- Job: the turning inner race of the crossed-roller bearing that carries a robot joint's output.
- Datum: the flat rear face of the gear ring it is fixed to; z runs rearward.
- Gear ring: a boss 127.99 mm across and 2 mm high stands behind a 132 mm step and centres the part within 0.01 mm. Sixteen M5 screws on a 120 mm circle, first at 11.25 degrees, reach 7 mm past the datum. An O-ring groove in the boss face spans 105 to 109.4 mm.
- Rollers: sixty, 6 x 5.8 mm, alternately crossed at 45 degrees on a 138 mm circle at z = 13. The outer ring's bore is 139 mm.
- A lip seal for a 132 mm land covers z = -0.5 to 5.5.
- A gear sleeve with 101.8 mm teeth passes through at assembly; its brim stands at z = 23.
- Load: 343 N m of tilt at 20 rpm, in grease.
- 2,500 a year.

Tilt decides the race. With half the rollers working, the worst one sees 4 x 343/(0.138 x 30)/sin 45° = 470 N, so the ring is 100Cr6, turned from ring stock and induction hardened. Race, seal land and pilot are ground in one chucking, which keeps them concentric.

The race is a 90 degree vee with flanks 3.0 mm from the roller's centre and a 1.5 mm relief at its root. The 137 mm outside leaves 1 mm all round to the outer ring.

A collar reaches 1.8 mm over the boss, so it centres the ring without touching the step, and it lengthens the 132 mm seal land.

The bore is 104 mm for the first 4 mm, which gives the O-ring a full face and still passes the teeth. Behind that it opens to 110 mm.

The M5 threads are 8.5 mm deep. Their core holes end at 10.1 mm, short of the race's root.

The model, in build123d:

```python
"""Inner ring."""

from build123d import *

edge, burr = 0.5, 0.3
pitch = {3: 0.5, 4: 0.7, 5: 0.8, 6: 1}
plate_d, plate_t = 132, 6
output_pcd = 120
output_places = 16
spline_t = 20
spline_pilot_d = 128
flange_setback = 25
race_d, race_z, race_gap, race_half, race_relief = 138, 14, 1, 4.25, 1.5
ring_t, ring_bore_d, ring_relief_d, ring_relief_z, ring_collar_h, ring_land, ring_tap = 20, 104, 110, 4, 1.8, 6.5, 8.5
z_ring = plate_t + spline_t
z_race = flange_setback + race_z


def spaced(count, first=0):
    return [first + k * 360 / count for k in range(count)]


spline_angles = spaced(output_places, 180 / output_places)


def circle_of(pcd, angles, z=0, front=False):
    """Places on a bolt circle, X outward; their Z points out of the face, to the rear or to the front."""
    return [Rot(0, 0, a) * Pos(pcd / 2, 0, z) * Rot(180 * front, 0, 0) for a in angles]


def section(outside, inside):
    """Half section of a turned piece, with its chamfers and radii."""
    corners = outside + inside[::-1]
    with BuildSketch() as half:
        Polygon(*[(c[0] / 2, c[1]) for c in corners], align=None)
        for d, z, size in (c for c in corners if len(c) > 2):
            corner = half.vertices().sort_by_distance((d / 2, z, 0))[0]
            chamfer(corner, size) if size > 0 else fillet(corner, -size)
    return Plane.XZ * half.sketch


def bored(*steps):
    """The room of a hole below z = 0, from its (diameter, depth) corners."""
    with BuildPart() as room:
        revolve(section([(d, -depth) for d, depth in steps], [(0, 0), (0, -steps[-1][1])]), Axis.Z)
    return room.part


def drill_depth(size, thread):
    return thread + 2 * pitch[size]


def tapped(size, thread, through=False):
    """A countersunk thread; a blind one ends in its core hole."""
    core = size - pitch[size]
    return bored((size + 2 * burr, 0), (size, burr), (size, thread), *([] if through else [(core, thread), (core, drill_depth(size, thread))]))


def race(side, z, half=race_half):
    """A 90 degree raceway with its relief: side 1 in the outer ring, -1 in the inner."""
    d = lambda depth: race_d + 2 * side * depth
    front = [(d(race_gap / 2), race_gap / 2 - half), (d(half - race_relief / 2), -race_relief / 2), (d(race_half), -race_relief / 2)]
    return [(d, z + dz) for d, dz in front] + [(d, z - dz) for d, dz in front[::-1]]


ring_race_z = z_race - z_ring
ring_front = [(plate_d, -ring_collar_h, edge), (plate_d, ring_land, -edge), (race_d - race_gap, ring_land, burr)]
ring_back = [(race_d - race_gap, ring_t, edge)]
ring_inside = [(spline_pilot_d, -ring_collar_h, edge), (spline_pilot_d, 0), (ring_bore_d, 0, burr), (ring_bore_d, ring_relief_z, burr), (ring_relief_d, ring_relief_z, -1), (ring_relief_d, ring_t, edge)]

with BuildPart() as ring:
    revolve(section(ring_front + race(-1, ring_race_z) + ring_back, ring_inside), Axis.Z)
    with Locations(circle_of(output_pcd, spline_angles, front=True)):
        add(tapped(5, ring_tap), mode=Mode.SUBTRACT)

result = ring.part
```
